- Guides one of four upright shafts of a transport robot's lift, 60 mm of travel.
- Shaft: Ø30 h6, hardened. It can bring 145 Nm of bending, in any direction. At full lift its lower end is 8 mm below the base's top face.
- Bought liners: polymer bushes 30 × 35 × 20 and a rod wiper 30 × 38 × 5.
- Base: a 20 mm plate with a Ø45.5 hole and four Ø5.8 holes on Ø60, reached by screws from below only.
- The lift plate comes down over the guide, in a recess of 25 mm radius about the shaft, and must stop on it 77 mm above the base. The guides then share about 7 kN.
- Lint in the air.
- 1,200 a year.

Bending is carried by two bushes pushing opposite ways, so the farther apart they sit, the less they press and rub. The housing uses all the height there is: it reaches 8 mm down into the base, as far as the raised shaft does, and ends at 77 mm. That puts the bush centres 59 mm apart, and 145 Nm become 2.5 kN on each.

It is turned from aluminium bar, with both bush seats in one straight Ø35 bore, so they line up by themselves. The body is Ø44, which clears the plate's recess. Its wall bends with about 30 MPa.

A Ø74 × 10 flange sits on the base and is tapped M5, as the screws come from below. The body has play in the base's hole, so the housing can settle on its shaft before it is tightened. On top, a Ø38 seat holds the wiper, sunk 1 mm so that the descending plate lands on metal.

The model, in CadQuery:

```python
"""Guide housing. z = 0 is the flange's seat; the lowered lift plate stops on its top, inside bellows that keep hands out."""

import cadquery as cq

COVER_TOP = 277
FINGER_GAP = 25  # under the lowered deck: the gap for a finger of ISO 13854
SIDE_X = 166
SIDE_TOP = 177
RAIL = (30, 340, 12)  # both rails are faced in one cut after welding
BASE_Z = SIDE_TOP + RAIL[2]
LIFT_BASE = (2 * (SIDE_X + RAIL[0]), RAIL[1], 20)
BASE_TOP = BASE_Z + LIFT_BASE[2]
LIFT_PLATE = (300, 300, 30)
STEP_DEPTH = 14
LIFT_LOW = COVER_TOP + FINGER_GAP - LIFT_PLATE[2]  # underside of the lift plate, lowered
GUIDE_BUSH_OD = 35
HOUSING_D, HOUSING_FLANGE, HOUSING_PCD, HOUSING_PILOT, WIPER = 44, (74, 10), 60, 8, (38, 5)
HOUSING_TOP = LIFT_LOW + STEP_DEPTH - BASE_TOP
WIPER_Z = HOUSING_TOP - WIPER[1] - 1

flange, thick = HOUSING_FLANGE
flange_disc = cq.Workplane("XY").circle(flange / 2).extrude(thick).edges("%CIRCLE").chamfer(0.5)
bolt_holes = cq.Workplane("XY").polarArray(HOUSING_PCD / 2, 45, 360, 4).circle(5 / 2).extrude(thick)

housing = (
    cq.Workplane("XY", origin=(0, 0, -HOUSING_PILOT))
    .circle(HOUSING_D / 2)
    .extrude(HOUSING_PILOT + HOUSING_TOP)
    .faces("<Z").edges().chamfer(1)
    .faces(">Z").edges().chamfer(0.3)
    .union(flange_disc)
    .faces(">Z").workplane(origin=(0, 0, HOUSING_TOP))
    .cboreHole(GUIDE_BUSH_OD, WIPER[0], HOUSING_TOP - WIPER_Z)
    .faces(">Z").edges(cq.selectors.RadiusNthSelector(0)).chamfer(0.5)
    .edges(cq.selectors.RadiusNthSelector(0)).chamfer(0.5)
    .cut(bolt_holes)
)

result = housing
```
